Inside our robot's turret, seven lines rise on the turning axis, arc forward and slide through a plastic guide. We need the piece that holds this guide up.

Datum: the turning axis, x forward, and the top face of the gear case as z = 0. The case has two M6 threads at x = 82, y = ±25. The guide's seat faces back at x = 123. It has a pocket there, open at the bottom, 90.6 wide, with its top at z = 180.3 and upper corners of radius 20.3. Two M5 screws pass through it at y = ±20, z = 170.

The cables drag on the guide with up to 50 N, forward or back, at z = 210. Keep outside 50 mm radius, where they rise, and inside 144 mm, because the turret is lowered over everything. It is dry in there, with some grease. 400 a year.

A guide 180 mm above its footing, with a light load, calls for an angle of sheet metal. It is laser-cut from 4 mm S235, bent once and zinc-plated.

The foot runs from x = 66 to the upright at x = 123 and has two Ø6.6 holes. The upright is 90 mm wide, with its top corners rounded to 20 mm, so that it fills the guide's pocket with 0.3 mm of play. The pocket then keeps the guide square, and the two M5 screws only clamp it.

The drag gives 50 N × 0.21 m = 10.5 N m at the foot. Through the screw holes 77 mm of width remain, so W = 77 × 4² / 6 = 205 mm³ and the stress is 51 MPa, well under the steel's 235. The upright itself bends by about 1.5 mm, which doesn't matter to sliding cables. Its outer corners lie at 131 mm radius and clear the turret by 13 mm.

The part in OpenSCAD (millimetres):

```openscad
// Cable bracket. Heights count from the floor under the robot; the gear case's top face, z = 0 in the brief, is at CASE_TOP.

$fn = 96;
eps = 0.01;

// ISO 273, medium
CLEAR_M5 = 5.5;
CLEAR_M6 = 6.6;

CASE_TOP = 264;
BRACKET_TOE = 66;
BRACKET_HALF = 45;
BRACKET_CORNER = 20;
BRACKET_T = 4;
BRACKET_HOLES = [for (y = [-25, 25]) [BRACKET_TOE + 16, y]];
GUIDE_X = 123;
GUIDE_Z = 467;
GUIDE_WINDOW = [98, 32];
GUIDE_BAR = 7;
BRACKET_X = GUIDE_X - BRACKET_T;
BRACKET_TOP = GUIDE_Z - GUIDE_WINDOW[1] / 2 - GUIDE_BAR;
GUIDE_SCREW_POINTS = [for (y = [20, -20]) [y, BRACKET_TOP - BRACKET_CORNER / 2]];

t = BRACKET_T;
front = BRACKET_X + BRACKET_T;

// Points of an arc about c, from angle a to angle b.
function arc(c, r, a, b, n = 24) =
    [for (i = [0:n]) let (w = a + (b - a) * i / n) c + r * [cos(w), sin(w)]];

// The bent sheet from the side, in x and z; both bend radii share a centre.
module section() {
    bend = [front - 2 * t, CASE_TOP + 2 * t];
    polygon(concat(
        [[BRACKET_TOE, CASE_TOP]],
        arc(bend, 2 * t, -90, 0),
        [[front, BRACKET_TOP + eps], [BRACKET_X, BRACKET_TOP + eps]],
        arc(bend, t, 0, -90),
        [[BRACKET_TOE, CASE_TOP + t]]
    ));
}

// The bracket from the front, in y and z, with its top corners rounded.
module front_view() {
    hull() {
        for (s = [-1, 1])
            translate([s * (BRACKET_HALF - BRACKET_CORNER), BRACKET_TOP - BRACKET_CORNER])
                circle(BRACKET_CORNER);
        translate([-BRACKET_HALF, CASE_TOP - eps])
            square([2 * BRACKET_HALF, t]);
    }
}

difference() {
    intersection() {
        rotate([90, 0, 0])
            linear_extrude(2 * (BRACKET_HALF + eps), center = true)
                section();
        translate([BRACKET_TOE - eps, 0, 0])
            rotate([90, 0, 90])
                linear_extrude(front - BRACKET_TOE + 2 * eps)
                    front_view();
    }

    for (p = BRACKET_HOLES)
        translate([p[0], p[1], CASE_TOP - eps])
            cylinder(d = CLEAR_M6, h = t + 2 * eps);

    for (p = GUIDE_SCREW_POINTS)
        translate([BRACKET_X - eps, p[0], p[1]])
            rotate([0, 90, 0])
                cylinder(d = CLEAR_M5, h = t + 2 * eps);
}
```
